Between the body and bonnet of a steel valve, a flat seal must hold 16 bar of water, oil or steam, and 24 bar in test, at up to 300 °C. It lies in a recess 100 x 214 mm with 25 mm corners, 4 mm deep, under a spigot 99.6 x 213.6 mm that is 4 mm long; the flange rims are to stand 2 mm apart before the bolts are tightened, and must not touch afterwards. The openings it surrounds reach 68 x 162 mm, on the same centre. Ten bolts press on it with 180 kN in all. One goes into each valve, 3,000 a year, plus spares.

Steam at 300 °C rules out rubber-bonded sheet, so the ring is mica, cut in one stroke of a steel-rule die. Mica seals less readily than softer sheets, so the joint's tightness has to be proved in the pressure test.

The 2 mm thickness fills the recess up to the spigot and holds the rims apart, by 1.3 mm once the bolts have squeezed it by a third, so all the bolt load goes through the seal. The outline is 0.5 mm inside the recess all round, so it drops in easily.

The ring is 10 mm wide. That gives 5,500 mm² and 180 kN / 5,500 = 33 MPa; a 15 mm ring would get only 22 MPa. In the 24 bar test, pressure over the whole outline lifts with 49 kN and still leaves 24 MPa on average.

The model, in CadQuery:

```python
"""Gasket."""

import cadquery as cq

EDGE = 0.5
RECESS = (100, 214)
RECESS_R = 25
GASKET_T, GASKET_W = 2, 10  # the bolts squeeze it by a third; drawn as cut


def recess(inset=0):
    """Outline of the recess in the bonnet joint."""
    width, height = (size - 2 * inset for size in RECESS)
    return cq.Sketch().rect(width, height).vertices().fillet(RECESS_R - inset).reset()


opening = cq.Workplane("XY").placeSketch(recess(EDGE + GASKET_W)).extrude(GASKET_T)
gasket = cq.Workplane("XY").placeSketch(recess(EDGE)).extrude(GASKET_T).cut(opening)

result = gasket
```
